Square beams slide in square sleeves to widen a mower's track. Near its inner end, each beam needs a bearing pad on all four faces. Please design that pad.

Measured from the beam's face:
- the sleeve's inner face is 9 mm away
- the beam is 80 mm square with a 6 mm wall, and its flat is 56 mm wide between the corner radii
- a 20 mm hole goes through the wall at the pad's centre, 32 mm from the beam's end

A pad carries up to 15.3 kN standing still and about half of that while it slides. It travels 165 mm at 30 mm/s, greased, with some grit. Once the beam is in its sleeve, nobody can reach the pad. 16 a machine make 960 a year.

Acetal slides well on greased steel, takes up little water and doesn't scratch the sleeve. The pad is a disc of 56 mm, as wide as the beam's flat allows. Its sliding face is 52 mm across, so 15.3 kN gives 15,300 / 2,124 = 7.2 MPa, comfortable for a pad that moves slowly and seldom.

It is 8.8 mm thick, which leaves 0.2 mm to the sleeve on each side. That suits tubes of nominal size. Tubes vary: within EN 10219 the 9 mm gap can be anything from 7.7 to 10.3 mm, and skimming can't make a pad thicker. So turn the pads 10.2 mm thick first, and face each to its own gap less 0.2 mm before bevelling the rim. The bevelled rim rides over grease and grit instead of scraping.

A 20.1 mm spigot, 5 mm long, presses into the hole and holds the pad during assembly. It ends inside the 6 mm wall. Afterwards the sleeve keeps it there, so no screw can work loose.

All of it is turned from bar, without a mould.

The model, in build123d:

```python
"""End pad. Its spigot, below z = 0, is pushed into the beam's wall; the sleeve keeps it there."""

import math
from build123d import *

BEAM = 80
SLEEVE = 110
SLEEVE_WALL = 6
WEAR_PAD_D = 56
WEAR_PAD_PLAY = 0.2
PAD_SPIGOT = (20, 5)
WEAR_PAD_T = (SLEEVE - BEAM) / 2 - SLEEVE_WALL - WEAR_PAD_PLAY  # faced to suit each pair of tubes


def rounded(corners):
    """The closed line through (point, radius) corners."""
    edges, ends = [], []
    for k, (point, radius) in enumerate(corners):
        back, on = (corners[k - 1][0] - point).normalized(), (corners[(k + 1) % len(corners)][0] - point).normalized()
        half = math.acos(back.dot(on)) / 2
        reach = radius / math.tan(half) if radius else 0
        ends.append((point + back * reach, point + (back + on).normalized() * (radius / math.sin(half) - radius) if radius else None, point + on * reach))
    for k, (start, middle, end) in enumerate(ends):
        if (start - ends[k - 1][2]).length > 1e-6:
            edges.append(Edge.make_line(ends[k - 1][2], start))
        if middle is not None:
            edges.append(Edge.make_three_point_arc(start, middle, end))
    return Wire(edges)


def outline(points):
    """A face for a sketch, through (u, v) or (u, v, radius) corners."""
    return Face(rounded([(Vector(*p[:2]), p[2] if len(p) > 2 else 0) for p in points]))


def turned(profile):
    """Revolves (diameter, z) corners about z in the open part."""
    revolve(Plane.XZ * outline([(d / 2, z) for d, z in profile]), Axis.Z)


spigot, depth = PAD_SPIGOT[0] + 0.1, PAD_SPIGOT[1]
with BuildPart() as pad:
    turned([(0, -depth), (spigot - 1, -depth), (spigot, 0.5 - depth), (spigot, 0), (WEAR_PAD_D, 0), (WEAR_PAD_D, WEAR_PAD_T - 2), (WEAR_PAD_D - 4, WEAR_PAD_T), (0, WEAR_PAD_T)])

result = pad.part
```
